This lower shell closes a drinks robot's base above mopped indoor floors; 2,000 are needed a year. Measured in mm from the floor under the axle's middle (x left, y rearward, z up), it meets the upper shell, 310 wide from y = −196 to 160, over a 3 mm strip on z = 61, and its bosses ending at z = 70 at (±84, −174), (±137, −118), (±139, 108), (±60, 148); the chassis' underside at z = 21; wheels 160 × 20 at x = ±136, which leave downward after moving 3 outward and forward; casters sweeping 65 circles at y = −151 and 110; a 151 × 94 battery and its 184 × 108 hatch, both reaching forward from y = −23; screws reached from below at (±48/±88, 29/69), (±92, −144/−108), (±87, ±12); ten 12.4 range sensors at z = 49, four slanted round the front corners; floor sensors at (±139, −148/124); wheel-cover screws at y = ±46, z = 46; rear charge jack and contacts. It carries about 20 N and clears the floor by 12.

So many openings at 2,000 a year call for one ABS injection moulding rather than a formed tray with cut holes. The wall is 3 mm with 1.5° of draft, and the floor lies at z = 14.

Eight tubes rise to z = 72. Each takes a screw from beneath, and its 2 mm conical recess centres the upper shell's boss. Six raised seats meet the chassis at z = 21 and sink their screw heads above the floor line.

The wheel slots are 27 × 166 mm, set 3 mm forward to match the wheel's way out. The casters get 69 mm openings, about 2 mm clear all round. The battery's opening runs into the front caster's. Small round holes let a key reach the screws of figure and drives.

Slides form the side holes that face straight out. The four slanted sensor holes at the front corners match no slide, so they are drilled afterwards.

The part in CadQuery (millimetres):

```python
"""Tub."""

import math
import cadquery as cq

WALL, BASE_WALL = 2.5, 3  # mouldings
PILOT, BOSS_D, CLEAR_D, WELL_BORE, WELL_D = 2.3, 6, 3.4, 6.8, 10.6  # for 2.9 mm screws in plastic
SMALL_PILOT = 1.8  # for 2.2 mm screws
TONGUE_H = 2
SEAM_PLAY = 0.1
BASE_HALF, BASE_FRONT, BASE_FRONT_CORNER, BASE_REAR, FRONT_CORNER_R, REAR_CORNER_R = 155, -196, -176, 160, 44, 50
TUB_Z = 14
TUB_TOP = 61
DECK_LOW = 64
TUB_EDGE_R = 22
COVER_IN = 156.2
COVER_SCREWS = [(side * y, z) for y, z in ((48, 136), (46, 46)) for side in (1, -1)]
TOWERS = [(side * x, y) for x, y in ((84, -174), (137, -118), (139, 108), (60, 148)) for side in (1, -1)]
TOWER_TOP = 70
TUB_SCREWS = [(side * x, y) for x, y in ((66, -150), (106, -62), (108, 52)) for side in (1, -1)]
SONAR_Z, SONAR_D, SONAR_PAIR, FRONT_SONAR_ANGLES, REAR_SONAR_X = 49, 12.5, 13, (22, 52), (84, 108)
JACK_X, CONTACT_W, CONTACT_H, CONTACT_Z = 36, 44, 4, (43, 51)
CLIFFS = [(side * 139, y) for y in (-148, 124) for side in (1, -1)]  # floor sensors, outside the wheels' track: 148 ahead of the wheels, 26 ahead of the reversing caster
CLIFF_WINDOW = (7, 12, 2)
CLIFF_TAB = 11
FLOOR_SENSOR_Z = 34
CHASSIS_Z = 21
BATTERY_SIZE = (151, 94, 65)
BATTERY_REAR = -22.5
BATTERY_FRONT = BATTERY_REAR - BATTERY_SIZE[1]
BATTERY_Y = BATTERY_REAR - BATTERY_SIZE[1] / 2
HATCH_TAB = (184, 14)
TERMINAL_ROOM = (33, 73, 12)
BRIDGE_SCREW_X = 92
BRIDGE_SCREW_Y = 18
FLANGE_HOLES = 40
CASTER_Y = -151
REAR_CASTER_Y = 110
CASTER_ROOM = 69
WHEEL_X = 136
BEARING_FOOT_X = 87
FOOT_SCREW_Y = 12
WHEEL_SLOT, WHEEL_SLOT_Y = (27, 166), -3
UPRIGHT_X = 68
UPRIGHT_FLANGE_Y = 49
POST_Y = -126
X, Z = cq.Vector(1, 0, 0), cq.Vector(0, 0, 1)
SIDES = (1, -1)
FRONT_R = (BASE_HALF**2 + (BASE_FRONT_CORNER - BASE_FRONT) ** 2) / (2 * (BASE_FRONT_CORNER - BASE_FRONT))


def tan(angle):
    return math.tan(math.radians(angle))


def polar(radius, angle):
    return radius * math.cos(math.radians(angle)), radius * math.sin(math.radians(angle))


def rod(start, way, diameter, length, taper=0.0):
    """A round bar from a point; it narrows by the taper in degrees."""
    start = cq.Vector(start)
    if taper:
        return cq.Solid.makeCone(diameter / 2, diameter / 2 - length * tan(taper), length, start, way)
    return cq.Solid.makeCylinder(diameter / 2, length, start, way)


def bodies(shapes):
    return cq.Workplane().newObject(shapes)


def reach(shape, start, way):
    """How far a ray runs from a point until it leaves a body."""
    start = cq.Vector(start)
    inside = cq.Edge.makeLine(start, start + way * 1000).intersect(shape)
    return max((vertex.Center() - start).dot(way) for vertex in inside.Vertices())


def boss(tip, way, length=60):
    """A screw boss that grows from its tip toward the wall."""
    return rod(tip, way, BOSS_D, length, -0.5)


def pilot(tip, way, room):
    """The hole of a boss, cored down to the wall."""
    return rod(cq.Vector(tip) - way * 2, way, PILOT + 0.12, 2 + min(reach(room, tip, way) - 0.4, 24), 0.55)


def well(floor, way, length=90):
    """The tube that takes a screw's head from outside; floor is the face that meets the other piece."""
    return rod(floor, way, WELL_D, length, -0.8)


def well_bore(floor, way, length=90):
    return rod(cq.Vector(floor) + way * WALL, way, WELL_BORE, length, -0.8)


def clearance(at, way, diameter=CLEAR_D, length=4):
    return rod(cq.Vector(at) - way * length, way, diameter, 2 * length)


def base_plan(inset=0.0):
    """The base's outline at its seam."""
    return (
        cq.Sketch()
        .push([(0, BASE_REAR - inset - 250)])
        .rect(2 * (BASE_HALF - inset), 500)
        .reset()
        .push([(0, BASE_FRONT + FRONT_R)])
        .circle(FRONT_R - inset, mode="i")
        .reset()
        .vertices(">Y")
        .fillet(REAR_CORNER_R - inset)
        .reset()
        .vertices("<Y")
        .fillet(FRONT_CORNER_R - inset)
        .reset()
    )


def tub_form(inset):
    """The tub as a solid, from its rim down."""
    return (
        cq.Workplane("XY", origin=(0, 0, TUB_TOP))
        .placeSketch(base_plan(inset))
        .extrude(-(TUB_TOP - TUB_Z - inset), taper=1.5)
        .faces("<Z")
        .edges()
        .fillet(TUB_EDGE_R - inset)
    )


def cover_holes():
    """The wheel covers' screw holes in the tub: a point outside, and the way out."""
    return [(cq.Vector(side * COVER_IN, y, z), X * side) for y, z in COVER_SCREWS if z < DECK_LOW for side in SIDES]


def cover_pads():
    """Ribs that thicken the wall behind the wheel covers' screws"""
    return [rod(at - way * 3.8 + Z * 5, -Z, 5.4, 44, -0.6) for at, way in cover_holes()]


def sonar_places(skin):
    """Points on the tub's wall, each with the way out: the front pair, two at each front corner, four at the rear."""
    corner_x = BASE_HALF - FRONT_CORNER_R
    corner_y = BASE_FRONT + FRONT_R - math.sqrt((FRONT_R - FRONT_CORNER_R) ** 2 - corner_x**2)
    rays = [
        ((SONAR_PAIR, 0), (0, -1)),
        *(((corner_x, corner_y), polar(1, angle - 90)) for angle in FRONT_SONAR_ANGLES),
        *(((x, 0), (0, 1)) for x in REAR_SONAR_X),
    ]
    rays = [(cq.Vector(side * x, y, SONAR_Z), cq.Vector(side * u, v, 0)) for (x, y), (u, v) in rays for side in SIDES]
    return [(start + way * (reach(skin, start, way) + 0.7), way) for start, way in rays]


def chassis_seat(x, y, inset):
    """A raised seat in the tub's floor, with room for a screw's head beneath"""
    return rod((x, y, CHASSIS_Z - inset), -Z, 15 - 2 * inset, 8, -8)


def rounded(points, width, length, radius):
    """Rectangles with round corners, one at each point."""
    outline = cq.Sketch().rect(width, length).vertices().fillet(radius).reset()
    return [outline.moved(cq.Location((x, y, 0))) for x, y in points]


def both(points):
    """Points and their mirror images across x = 0."""
    return [(side * x, *rest) for x, *rest in points for side in SIDES]


def square(x, y, pitch):
    return [(x + a * pitch / 2, y + b * pitch / 2) for a in SIDES for b in SIDES]


BRIDGE_SCREWS = both([(BRIDGE_SCREW_X, POST_Y + way * BRIDGE_SCREW_Y) for way in SIDES])
UPRIGHT_BOLTS = both(square(UPRIGHT_X, UPRIGHT_FLANGE_Y, FLANGE_HOLES))
DRIVE_FEET = both([(BEARING_FOOT_X, way * FOOT_SCREW_Y) for way in SIDES])

# Floors of the wells for the deck's screws
tub_wells = [cq.Vector(x, y, TOWER_TOP) for x, y in TOWERS]
# Each floor sensor's tab points to the middle of the base
cliff_screws = [(x - math.copysign(CLIFF_TAB, x), y, FLOOR_SENSOR_Z) for x, y in CLIFFS]

skin = tub_form(0)
room = tub_form(BASE_WALL)
inside = (
    [well(at + Z * TONGUE_H, -Z) for at in tub_wells]
    + [chassis_seat(x, y, 0) for x, y in TUB_SCREWS]
    + [boss(tip, -Z, 20) for tip in cliff_screws]
    + cover_pads()
)
tub = (
    skin.cut(room.cut(bodies(inside)))
    .union(bodies([well(at + Z * TONGUE_H, -Z, TOWER_TOP + TONGUE_H - TUB_TOP) for at in tub_wells]))
    .cut(bodies([rod(at, Z, BOSS_D + SEAM_PLAY, TONGUE_H, -10) for at in tub_wells]))  # pilots for the deck's bosses
    .cut(bodies([well_bore(at, -Z) for at in tub_wells] + [chassis_seat(x, y, WALL) for x, y in TUB_SCREWS]))
    .cut(
        bodies(
            [clearance(at, Z) for at in tub_wells]
            + [clearance((x, y, CHASSIS_Z), Z, 3.8) for x, y in TUB_SCREWS]
            + [pilot(tip, -Z, room.val()) for tip in cliff_screws]
        )
    )
)

# openings in the floor
floor = cq.Workplane("XY", origin=(0, 0, TUB_Z - 1))
wheel_slots = rounded([(side * WHEEL_X, WHEEL_SLOT_Y) for side in SIDES], *WHEEL_SLOT, 3)
tub = tub.cut(floor.placeSketch(*wheel_slots).extrude(20, taper=-1))
for points, size in (
    ([(0, CASTER_Y), (0, REAR_CASTER_Y)], CASTER_ROOM),
    (UPRIGHT_BOLTS, 11),  # figure and drives are unscrewed through these
    (BRIDGE_SCREWS + DRIVE_FEET, 9),
):
    tub = tub.cut(floor.pushPoints(points).circle(size / 2).extrude(20, taper=-1))

# the floor sensors' windows
windows = cq.Workplane("XY", origin=(0, 0, TUB_Z)).placeSketch(*rounded(CLIFFS, *CLIFF_WINDOW))
tub = tub.cut(windows.extrude(FLOOR_SENSOR_Z - TUB_Z))

# The battery's way out, with room for its terminals, runs into the front caster's opening
inner, outer, ahead = TERMINAL_ROOM
grow = 9
battery_way = rounded([(0, BATTERY_Y)], HATCH_TAB[0] + 3, BATTERY_SIZE[1] + 3, 3)
terminal_way = rounded([((inner + outer) / 2, BATTERY_FRONT)], outer - inner + grow, 2 * ahead + grow, 3)
hatch = (
    floor.placeSketch(*battery_way)
    .extrude(6)
    .union(floor.placeSketch(*terminal_way).extrude(6))
    .union(floor.center(-22 + outer / 2, BATTERY_FRONT).rect(outer, 2 * ahead + grow).extrude(6))
)
tub = tub.cut(hatch)

# holes in the tub's wall
rear = cq.Workplane("XZ", origin=(0, BASE_REAR, 0))
contacts = [(side * (CONTACT_W / 2 - 0.5), z) for z in CONTACT_Z for side in SIDES]
tub = (
    tub.cut(bodies([rod(at, -way, SONAR_D, 6) for at, way in sonar_places(skin.val())]))
    .cut(bodies([rod(at, -way, SMALL_PILOT, 8) for at, way in cover_holes()]))
    .cut(rear.pushPoints([(JACK_X, SONAR_Z)]).circle(8.1 / 2).extrude(5))
    .cut(rear.pushPoints(contacts).rect(1.2, CONTACT_H + 0.2).extrude(5))
)

result = tub
```
